Each drive wheel of our warehouse robot hangs on a swinging arm between two steel lugs. I need one pin design for two places on each arm: the pivot, and a stop 50 mm from it that limits the swing.

Take the outer face of the wheel-side lug as zero. The lugs fill 0 to 8 mm and 40.5 to 48.5 mm, both with 12 mm reamed holes. The arm between them is 30 mm wide. At the pivot it turns 4° either way on plain bushes of 12 mm bore; at the stop, a rubber sleeve of 19 mm bore meets the pin over the arm's full width.

The worst load is at the stop: 2.2 kN across the middle, when the robot grounds on its drive wheels. On the wheel side, the tyre passes 25 mm from the stop pin's axis. The place is dusty, and fitters must get the pin out with hand tools. We need 160 a year.

The stop decides the strength. With 2.2 kN spread over 30 mm, and the lugs' middles 40.5 mm apart, the bending moment is 1,100 x (20.25 - 7.5) = 14 N m. On a diameter of 11.95 mm that gives 84 MPa, which is low for C45 steel. The pivot can use the same pin.

The shank is 0.05 mm under the 12 mm holes and bushes, so it slides in and the arm turns freely. A head of 18 x 3 mm rests on the wheel-side lug. Its 9 mm radius stays well clear of the tyre, 25 mm away.

At the other end a groove, 11.5 mm in diameter and 1.1 wide, takes a standard DIN 471 circlip. It starts at 49 mm, half a millimetre past the second lug, so the clip clears it. The shank ends at 52.5 mm, and 0.5 mm lead-ins protect the bushes.

It is turned from bar, with the groove cut on the lathe too, then zinc plated against rust.

The part in OpenSCAD (millimetres):

```openscad
// Rocker pin.

$fn = 96;

LEAD_IN = 0.5;
CLIP_PLAY = 0.5;  // between a circlip and what its pin goes through
PIN_D = 12;
LUG_T = 8;
LUG_GAP = 32.5;

// A pin under its head at z = 0, with its DIN 471 groove.
module headed_pin(d, head, head_t, grip, groove) {
    end = grip + 4;
    rotate_extrude()
        difference() {
            polygon([
                [0, -head_t],
                [head / 2 - LEAD_IN, -head_t],
                [head / 2, -head_t + LEAD_IN],
                [head / 2, -LEAD_IN],
                [head / 2 - LEAD_IN, 0],
                [d / 2, 0],
                [d / 2, end - LEAD_IN],
                [d / 2 - LEAD_IN, end],
                [0, end]
            ]);
            translate([groove / 2, grip + CLIP_PLAY])
                square([d, 1.1]);
        }
}

headed_pin(PIN_D - 0.05, 18, 3, LUG_GAP + 2 * LUG_T, 11.5);
```
